- Main platform of a small field rover: it joins suspension, electronics box, camera bridge and battery hanger. Ten a year.
- Datum: underside, on the centre line, 8 mm behind the rocker axis; x right as seen from the front, y rearward.
- Below: two blocks 9.5 mm thick at x ±68.1, reaching from y −60 to 29, with M4 threads at y −8 and 22 and a 4 mm dowel standing 4 mm up at y −23.
- Below: a stud at (0, 78) with an 11.96 mm pilot and four M3 threads on a 28 mm circle, at 45°.
- Below: a battery hanger with M4 screws at x ±7, y −139 and −117, and 16 mm square cable clips at (±96, −40).
- Above: a flat-bottomed box, 175 mm square, centred at y 66.5, with M3 screws 160 mm apart each way.
- Above: a bridge with M3 through screws at (54, −53) and (−54, −29).
- Load: 150 N down at y −210. Sun and mud. Keep it light.

The box must lie flat over the block and stud screws, so the sheet has to be deep enough to swallow their heads. I take 8 mm ASA, which stands sun and accepts melted-in inserts, and rout it underside first.

The outline is 210 x 310 mm. It carries the whole box, the clips at the edges, and 16 mm of sheet ahead of the front hanger screws.

At the blocks' front ends the hand load gives 150 × 150 = 22,500 N mm. Over the full width that is about 10 MPa; it will be higher near the two blocks, which is to be tested.

Block screws pass 6.1 mm holes for metal sleeves, with 10 mm sinks above. Stud screws are treated alike, and a 12 mm bore takes the pilot. Hanger inserts go in from below, box inserts from above.

Two pockets, 60 x 80 and 5 mm deep, save about 50 g. They lie behind the blocks, out of the pack's load path.

The part in build123d (millimetres):

```python
"""Deck."""

import math
from build123d import *

ROCKER_PIVOT = (-8, 202)  # under the deck
ROCKER_X = 88  # inner face
M3_CLEAR = 3.4
NIP, SLEEVE_PLAY = 0.05, 0.1
SLEEVE_D, SLEEVE_L, SINK_D = 5, 6, 7.5  # M3, under flanged heads
SLEEVE_HOLE = SLEEVE_D + SLEEVE_PLAY
LEAD_IN = 0.5
BUSH_T = 1
HOUSING_IN = 14
HOUSING_PCD = 28
END_FLOAT = 0.3
THRUST = BUSH_T + END_FLOAT / 2  # from a housing's end to the face that its bush runs against
STUD_SEAT = 12
BLOCK_T = 9.525
BLOCK_X = ROCKER_X - HOUSING_IN - THRUST - BLOCK_T  # the block seats on the shaft's shoulder, and the rocker runs against the block
BLOCK_SCREWS = (0, 30)
DOWEL_AT = -15
DOWEL_D = 4
DOWEL_OUT = 4
BAR_Y = 78
DECK_W = 210
DECK_L = 310
DECK_T = 8
DECK_CORNER = 8
DECK_SLOT, DECK_SLOT_AT = (6.5, 10), (88.5, -53)
DECK_EYE_D, DECK_EYE_AT = 4, (82, -38)
DECK_POCKET, DECK_POCKET_R = 5, 8  # in the underside
DECK_POCKET_SIDES, DECK_POCKET_AT = (60, 80), (66, 96)  # only behind the blocks and beside the bar's stud, out of the pack's load path
BLOCK_SLEEVE_D, BLOCK_SLEEVE_L, BLOCK_SINK_D = 6, 5, 10  # M4; the heads lie under the box
HANGER_FRONT = -193
HANGER_BOLTS = [(x, y) for x in (-7, 7) for y in (54, 76)]
INSERT_HOLE_D, INSERT_HOLE_DEEP, BOX_INSERT_D = 5, 6, 4
BOX = 175
BOX_FRONT = -21
BOX_Y = BOX_FRONT + BOX / 2
BOX_POST = 80
BRIDGE_Y = -41
BRIDGE_SCREW = (54, -12)
LOW = (Align.CENTER, Align.CENTER, Align.MIN)


def toward(start, length, angle):
    return start[0] + length * math.cos(math.radians(angle)), start[1] + length * math.sin(math.radians(angle))


def turned(*profile):
    """A round piece from its half section, given as (diameter, z)."""
    with BuildPart() as piece:
        with BuildSketch(Plane.XZ):
            Polygon(*[(d / 2, z) for d, z in profile], align=None)
        revolve(axis=Axis.Z)
    return piece.part


def seat(d, thickness, lead_in=LEAD_IN):
    """A bore from z = 0 upward, with a lead-in at each end."""
    mouth = d + 2 * lead_in
    return turned((0, 0), (mouth, 0), (d, lead_in), (d, thickness - lead_in), (mouth, thickness), (0, thickness))


BAR_STUD_SCREWS = [toward((0, 0), HOUSING_PCD / 2, 45 + 90 * k) for k in range(4)]
SHAFT_FLAT_AT = BLOCK_X + BLOCK_T / 2
BLOCK_BOLTS = [(side * SHAFT_FLAT_AT, ROCKER_PIVOT[0] + y) for side in (-1, 1) for y in BLOCK_SCREWS]
BLOCK_DOWELS = [(side * SHAFT_FLAT_AT, ROCKER_PIVOT[0] + DOWEL_AT) for side in (-1, 1)]
BLOCK_SINK_DEEP, STUD_SINK_DEEP = DECK_T - BLOCK_SLEEVE_L - NIP, DECK_T - SLEEVE_L - NIP
STUD_BOLTS = [(x, BAR_Y + y) for x, y in BAR_STUD_SCREWS]
HANGER_INSERTS = [(x, HANGER_FRONT + y) for x, y in HANGER_BOLTS]
LID_SCREWS = [(x * BOX_POST, y * BOX_POST) for x in (-1, 1) for y in (-1, 1)]
BOX_INSERTS = [(x, BOX_Y + y) for x, y in LID_SCREWS]
BRIDGE_BOLTS = [(side * BRIDGE_SCREW[0], BRIDGE_Y + side * BRIDGE_SCREW[1]) for side in (-1, 1)]
DECK_SLOTS, DECK_EYES, DECK_POCKETS = ([(side * x, y) for side in (-1, 1)] for x, y in (DECK_SLOT_AT, DECK_EYE_AT, DECK_POCKET_AT))

with BuildPart() as deck:
    with BuildSketch():
        RectangleRounded(DECK_W, DECK_L, DECK_CORNER)
        with Locations(*DECK_SLOTS):
            RectangleRounded(*DECK_SLOT, 1.7, mode=Mode.SUBTRACT)  # corners rounded for the cutter
    extrude(amount=DECK_T)
    with BuildSketch():
        with Locations(*DECK_POCKETS):
            RectangleRounded(*DECK_POCKET_SIDES, DECK_POCKET_R)
    extrude(amount=DECK_POCKET, mode=Mode.SUBTRACT)
    with Locations(Plane.XY.offset(DECK_T)):
        with Locations(*BLOCK_BOLTS):
            CounterBoreHole((BLOCK_SLEEVE_D + SLEEVE_PLAY) / 2, BLOCK_SINK_D / 2, BLOCK_SINK_DEEP)
        with Locations(*STUD_BOLTS):
            CounterBoreHole(SLEEVE_HOLE / 2, SINK_D / 2, STUD_SINK_DEEP)
    with Locations(*BLOCK_DOWELS):
        Cylinder((DOWEL_D + SLEEVE_PLAY) / 2, DOWEL_OUT + 1, align=LOW, mode=Mode.SUBTRACT)
    with Locations(*DECK_EYES):
        Hole(DECK_EYE_D / 2)
    with Locations(*BRIDGE_BOLTS):
        Hole(M3_CLEAR / 2)
    with Locations(*BOX_INSERTS):
        Hole(BOX_INSERT_D / 2)  # M3 heat-set inserts, from above
    with Locations((0, BAR_Y)):
        add(seat(STUD_SEAT, DECK_T), mode=Mode.SUBTRACT)
    with Locations(*HANGER_INSERTS):
        Cylinder(INSERT_HOLE_D / 2, INSERT_HOLE_DEEP, align=LOW, mode=Mode.SUBTRACT)  # M4 heat-set inserts, from below

result = deck.part
```
